Closes the tail of a motor spindle, holds its tool-release cylinder and takes its supplies. Datum: joint face to the rear housing. Angles run clockwise from the top, seen from the tool.
- Rear housing: 149.4 mm outside, 124 mm bore with an O-ring 4 mm inside. M6 ties at 20/140/200/260/320°.
- 5 mm passages: air 8.5°, water 31.5/48.5°, flood 73°, purge 113°. Ties and passages: 135 mm circle.
- Ports at the rear: G1/4 for flood, G1/8 for the others and for oil.
- Cylinder: 73.96 mm across, face 3 mm ahead of the datum, six M5 screws on 65 mm from 0°. Oil at 50 bar enters inside 50 mm and acts between 30 and 56 mm.
- Steel bush for the piston's tail: 36.08 x 17 mm, flush with that face.
- Union: M22 x 1.5, 20 mm pilot, seat 35 mm behind the datum.
- Wire sockets on 98 mm: M32 x 1.5 at 275°, M25 x 1.5 at 150/210°.
- 300 a year.

The deepest port sets the thickness. A G1/4 thread 12.5 mm deep needs a drilling that ends 1.7 mm short of the joint face of a 19 mm plate. Only the union needs more length, so it gets a boss 32 mm across that brings its seat to 35 mm.

The plate is turned from 6061-T6, then drilled, milled and anodised black. The oil pushes plate and cylinder apart with at most 5 x pi/4 x (56² - 30²) = 8.8 kN, or 1.5 kN for each M5 screw. Under a head that adds 1,500 / 33 = 45 MPa, which this alloy bears.

Oil arrives near the rim but is needed near the middle. A 4.2 mm cross drilling from the rim, closed by an M5 plug, joins the port to an outlet on a 46 mm circle, so no pipe is needed inside.

A spigot of 123.96 mm enters the housing, with a tapered end that leads it through the O-ring. The 20 mm wire holes are chamfered inside, where the wires bend round their edge.

The part in CadQuery (millimetres):

```python
"""Rear plate."""

from math import atan2, cos, radians, sin, tan
import cadquery as cq

EDGE = 0.4  # chamfer on turned edges
POINT, JIG_POINT = 140, 118  # drill points
SLIP = 0.04
M5 = (5, 0.8)
M22_FINE = (22, 1.5)
M25_FINE = (25, 1.5)
M32_FINE = (32, 1.5)
G1_8, G1_4 = (9.73, 0.907), (13.16, 1.337)  # ISO 228
CAP = {5: (8.5, 4, 5.5, 9.5), 6: (10, 5, 6.6, 10.5)}  # ISO 4762: head, key, hole, counterbore

RELIEF_D = 149.4
BODY_BORE = 124
SPIGOT = 7
SPIGOT_FLOOR = 3
PLATE_L = 19
WALL_CIRCLE = 135  # tie screws and passages
REAR_TIES = [20, 140, 200, 260, 320]
AIR, WATER_IN, WATER_OUT, FLOOD, PURGE, OIL = 8.5, 31.5, 48.5, 73, 113, 338
SERVICES = [AIR, WATER_IN, WATER_OUT, FLOOD]
PASSAGE = 5
TAIL_L = 16
TAIL_BUSH_D = 36
CYLINDER_D = 74
CYLINDER_CIRCLE = 65
CYLINDER_SCREWS = range(0, 360, 60)
BOSS_D, BOSS_L, OIL_CIRCLE, OIL_HOLE, OIL_AT = 32, 16, 46, 4.2, 4.5
UNION_D = 20
UNION_THREAD = 10
PORT_CIRCLE, FLOOD_CIRCLE, FLOOD_PORT, AIR_PORT = 132, 129, 77, 5
SOCKET_ANGLES = POWER_ANGLE, SIGNAL_ANGLE, SENSOR_ANGLE = 275, 210, 150  # between the plate's screws
SOCKET_CIRCLE, WIRE_HOLE, WIRE_CHAMFER = 98, 20, 1


def axial(circle, angles, z=0, way=1):
    """Places on a circle, each with its origin in the mouth and its z along the drill."""
    return [cq.Location((0, 0, 0), (0, 0, 1), a) * cq.Location((circle / 2, 0, z), (0, 1, 0), 90 - 90 * way)
            for a in angles]


def radial(circle, angles, z):
    return [cq.Location((0, 0, 0), (0, 0, 1), a) * cq.Location((circle / 2, 0, z), (0, 1, 0), -90)
            for a in angles]


def drill(body, places, d, depth, *bores, point=POINT):
    """Drill like holes, with any wider bores (diameter, depth) at the mouth."""
    r = d / 2
    tool = (
        cq.Workplane("XZ")
        .polyline([(0, 0), (r, 0), (r, depth), (0, depth + r / tan(radians(point / 2)))])
        .close()
        .revolve(360, (0, 0), (0, 1))
    )
    for bore_d, bore_depth in bores:
        tool = tool.union(cq.Workplane("XY").circle(bore_d / 2).extrude(bore_depth))
    for place in places:
        body = body.cut(tool.val().moved(place))
    return body


def tap(body, places, thread, depth):
    d, pitch = thread
    return drill(body, places, round(20 * (d - pitch)) / 20, round(depth + 2 * pitch, 1), (d, depth))


def sink(body, places, size, through):
    return drill(body, places, CAP[size][2], through, (CAP[size][3], size + 0.5))


TAIL_BUSH_L, PLATE_END = TAIL_L + 1, PLATE_L + BOSS_L
PILOT_END = PLATE_END - UNION_THREAD - 3
TAIL_END = TAIL_BUSH_L - SPIGOT_FLOOR

# Turned blank
spigot_r = (BODY_BORE - SLIP) / 2
lead_r = (BODY_BORE - 1) / 2
lead = atan2(spigot_r - lead_r, 1.5)
relief_r, boss_r = RELIEF_D / 2, BOSS_D / 2
thread_r, union_r = M22_FINE[0] / 2, UNION_D / 2
bush_r, cylinder_r = TAIL_BUSH_D / 2, CYLINDER_D / 2

plate = (
    cq.Workplane("XZ")
    .polyline([
        # outside
        (lead_r - EDGE, -SPIGOT),
        (lead_r + EDGE * sin(lead), -SPIGOT + EDGE * cos(lead)),
        (spigot_r, 1.5 - SPIGOT),
        (spigot_r, 0),
        (relief_r - EDGE, 0),
        (relief_r, EDGE),
        (relief_r, PLATE_L - EDGE),
        (relief_r - EDGE, PLATE_L),
        (boss_r, PLATE_L),
        (boss_r, PLATE_END - EDGE),
        (boss_r - EDGE, PLATE_END),
        # inside, with the thread's runout recess
        (thread_r + EDGE, PLATE_END),
        (thread_r, PLATE_END - EDGE),
        (thread_r, PILOT_END + 3),
        (thread_r + 0.2, PILOT_END + 3),
        (thread_r + 0.2, PILOT_END),
        (union_r + EDGE, PILOT_END),
        (union_r, PILOT_END - EDGE),
        (union_r, TAIL_END + EDGE),
        (union_r + EDGE, TAIL_END),
        (bush_r, TAIL_END),
        (bush_r, -SPIGOT_FLOOR + EDGE),
        (bush_r + EDGE, -SPIGOT_FLOOR),
        (cylinder_r, -SPIGOT_FLOOR),
        (cylinder_r, -SPIGOT + EDGE),
        (cylinder_r + EDGE, -SPIGOT),
    ])
    .close()
    .revolve(360, (0, 0), (0, 1))
)

SMALL_PORTS = axial(PORT_CIRCLE, [AIR_PORT, OIL, PURGE], PLATE_L, -1)
WATER_PORTS = axial(PORT_CIRCLE, [WATER_IN, WATER_OUT], PLATE_L, -1)
FLOOD_PORTS = axial(FLOOD_CIRCLE, [FLOOD_PORT], PLATE_L, -1)
SOCKET_PLACES = axial(SOCKET_CIRCLE, SOCKET_ANGLES, PLATE_L, -1)
WIRE_MOUTHS = axial(SOCKET_CIRCLE, SOCKET_ANGLES, -SPIGOT)

# Back: G1/8 ports and G1/4 port
plate = tap(plate, SMALL_PORTS + WATER_PORTS, G1_8, 10)
plate = tap(plate, FLOOD_PORTS, G1_4, 12.5)

# Power socket thread, then signal and sensor socket threads
for places, (d, pitch) in [(SOCKET_PLACES[:1], M32_FINE), (SOCKET_PLACES[1:], M25_FINE)]:
    plate = drill(plate, places, WIRE_HOLE, PLATE_L + SPIGOT + 1, (d - pitch, 16), (d, 13))

# Tie screw holes and cylinder screw holes
plate = sink(plate, axial(WALL_CIRCLE, REAR_TIES, PLATE_L, -1), 6, PLATE_L + 1)
plate = sink(plate, axial(CYLINDER_CIRCLE, CYLINDER_SCREWS, PLATE_L, -1), 5, PLATE_L + SPIGOT_FLOOR + 1)

# Oil inlet
plate = drill(plate, SMALL_PORTS[1:2], OIL_HOLE, PLATE_L - OIL_AT)

# Front: passages and oil outlet
plate = drill(plate, axial(WALL_CIRCLE, SERVICES + [PURGE]), PASSAGE, 9)
plate = drill(plate, axial(OIL_CIRCLE, [OIL], -SPIGOT_FLOOR), OIL_HOLE, SPIGOT_FLOOR + OIL_AT)

# Rim: oil cross drilling
plate = drill(plate, radial(RELIEF_D, [OIL], OIL_AT), OIL_HOLE, (RELIEF_D - OIL_CIRCLE) / 2 + 1,
              (M5[0], 6.5), point=JIG_POINT)

# Chamfered mouths of the wire holes
mouth = cq.Solid.makeCone(WIRE_HOLE / 2 + WIRE_CHAMFER, WIRE_HOLE / 2 - WIRE_CHAMFER, 2 * WIRE_CHAMFER)
for place in WIRE_MOUTHS:
    plate = plate.cut(mouth.moved(place))

result = plate
```
